Please design the piece that ties a robot's moulded head to its steel neck tube.

The tube is upright and 25.4 mm in outside diameter. The head's hollow neck surrounds it, with inner walls 38 mm in front of and behind the tube's axis. Two M4 × 12 button screws come in through those 3 mm walls, one from the front and one from the back, nominally 40 mm above the torso's top. Because head and torso are moulded, that height and the head's direction vary a little from robot to robot, and the fitter must be able to follow them.

The head weighs about 1 kg with its lamps and speakers; add the occasional knock. A 5 mm cable runs up beside the tube, its centre 28 mm to one side of the tube's axis, and must pass freely. It is dry in there. 200 a year.

The fitter has to set both height and direction, so the yoke slides and turns on the tube and is then locked by one M5 set screw. A bore of 25.8 mm slides easily on the 25.4 mm tube.

It is a flat bar with rounded ends, laser-cut from 9.53 mm aluminium plate. That thickness leaves 2.8 mm of metal above and below an M4 thread in its edge. In a dry place it needs no coating.

It is 75 mm long, so each end stops 0.5 mm short of the neck's wall and the screws hardly pull the moulding in. They enter about 8.5 mm, and the threads are 11 mm deep. The ends follow a 75 mm circle, so the gap hardly changes as the yoke turns.

The width is 40 mm. That leaves 7 mm beside the bore for the set screw's thread, and the cable, whose near side is 25.5 mm out, passes the flank with 5.5 mm to spare.

CAD program (CadQuery, mm):

```python
"""Neck yoke. Slides and turns on the neck tube: it is set by a gauge from the torso's top, so that the head's screws meet it whatever the moulding's height.

The tube's axis is z, and the head's screws lie along y. z = 0 is the yoke's underside, nominally 35.2 mm above the torso's top.
"""

import cadquery as cq

PITCH = {3: 0.5, 4: 0.7, 5: 0.8, 6: 1, 8: 1.25, 10: 1.5}
YOKE, YOKE_BORE, YOKE_TAP = (40, 75, 9.53), 25.8, 11

width, length, thick = YOKE
yoke = (
    cq.Workplane("XY")
    .circle(length / 2)
    .extrude(thick)
    .intersect(cq.Workplane("XY").rect(width, length + 2).extrude(thick))
    .edges("|Z")
    .fillet(3)
    .cut(cq.Workplane("XY").circle(YOKE_BORE / 2).extrude(thick))
)

across = cq.Workplane("XZ", origin=(0, 0, thick / 2))
drill = across.circle((4 - PITCH[4]) / 2).extrude(length, both=True)
tap = across.workplane(offset=length / 2 - YOKE_TAP).circle(4 / 2).extrude(length)
side = cq.Workplane("YZ", origin=(0, 0, thick / 2)).circle(5 / 2).extrude(-width)

result = yoke.cut(drill).cut(tap).cut(tap.mirror("XZ")).cut(side)
```
